A hub is held on the end of a servo motor's shaft by one M4 socket screw with a 7 mm head. We need the washer under that head.

The hub has a 12 mm bore with a 0.5 mm chamfer, and its end face stands 0.5 mm beyond the shaft's end. The screw is 12 mm long and pulls with about 1 kN; the thread in the shaft is 12 mm deep. A fixed circuit board surrounds the place, with an 18 mm hole around the axis, and the washer turns inside it at up to 3000 rpm. Dry, about 100 °C. 5,000 a year.

A standard M4 washer, 9 mm wide, would drop into the hub's 13 mm opening. This one is 16 mm outside, so it bears on a ring 1.5 mm wide and keeps 1 mm clear of the board's hole all round.

The screw head presses well inside that ring, so the washer bends like a plate. With a lever of 3.75 mm the moment at the head's edge is about 1000 x 3.75 / (π x 7) = 170 N, and at 3 mm thick the stress is 6 x 170 / 3² = 114 MPa. At 1.5 mm it would be four times that, beyond the yield of this steel.

The thickness leaves 8.5 mm of screw in the shaft. The hole is 4.5 mm. It is faced, drilled and parted off bright free-cutting bar, with a 0.5 mm chamfer on the outer edge, and blackened.

CAD program (CadQuery, mm):

```python
"""Hub washer."""

import cadquery as cq

LEAD_IN = 0.5
HUB_WASHER = (4.5, 16, 3)

bore, outside, thick = HUB_WASHER
result = (
    cq.Workplane("XY")
    .circle(outside / 2)
    .circle(bore / 2)
    .extrude(thick)
    .faces(">Z")
    .edges(cq.selectors.RadiusNthSelector(-1))
    .chamfer(LEAD_IN)
)
```
